- Holds the two bearings of a vertical elbow joint in a lifting arm. Heights are from its lower face.
- Bearings: two taper roller bearings 32012, 60 x 95 x 23 mm, with cups 17.5 mm wide. The cups' backs face each other, at 30 and 112 mm.
- A shaft seal, 75 x 95 x 10 mm, ends flush with the top at 150 mm. In the lower mouth turn a 93 mm grease shield, which keeps the grease in under the lower bearing, and an 80 mm shaft nut, which stands out 6 mm below the lower face.
- Two 15 mm steel plates with 120.2 mm holes carry the housing. They start at 9 and 127 mm and never come off.
- Load: 4.2 kN·m of bending, which puts about 34 kN on each bearing, and 2.5 kN downward.
- Slow turning by hand, two shifts, indoors; grease must reach both bearings from outside.
- 150 a year.

Two bearing seats must stay in line although the housing is welded into its plates. It is therefore turned from S355 hollow bar, which welds well, and the seats are bored after welding, when the heat has done its worst.

The outside is a plain 120 mm cylinder, 150 mm high, that slides into both plates. The seats are 94.95 mm, a press fit for the 95 mm cups. Between them the bore narrows to 84.95 mm, which leaves a 5 mm shoulder behind each cup. The upper seat runs on to the top at the same size, so one boring cut serves both cup and seal.

The wall is 12.5 mm at the seats. With 4.2 kN·m across that section the bending stress is about 41 MPa, so strength is ample. A 6 mm hole at 71 mm, midway between the shoulders, takes a grease nipple and feeds both bearings. Small chamfers at the mouths lead the cups in.

The part in CadQuery (millimetres):

```python
"""Elbow housing."""

import cadquery as cq

P7 = 0.025
TAPER_ELBOW = (60, 95, 23, 23, 17.5, 1.5, 1.5, 8.2, 26, 16, 14.484, -139.198, 154.932)  # 32012
NIPPLE_D = 6  # thread of the DIN 71412 grease nipple
ELBOW_D = 120
ELBOW_H = 150
ELBOW_SEATS = (30, 112)

(low, high), r, seat = ELBOW_SEATS, ELBOW_D / 2, TAPER_ELBOW[1] / 2 - P7

part = (
    cq.Workplane("XZ")
    .polyline([
        (seat + 1, 0), (r - 1, 0), (r, 1),
        (r, ELBOW_H - 1), (r - 1, ELBOW_H), (seat + 1, ELBOW_H),
        (seat, ELBOW_H - 1), (seat, high), (seat - 5, high),
        (seat - 5, low), (seat, low), (seat, 1),
    ])
    .close()
    .revolve(360, (0, 0), (0, 1))
)

nipple_hole = (
    cq.Workplane("YZ", origin=(0, 0, sum(ELBOW_SEATS) / 2))
    .circle(NIPPLE_D / 2)
    .extrude(r)
)

result = part.cut(nipple_hole)
```
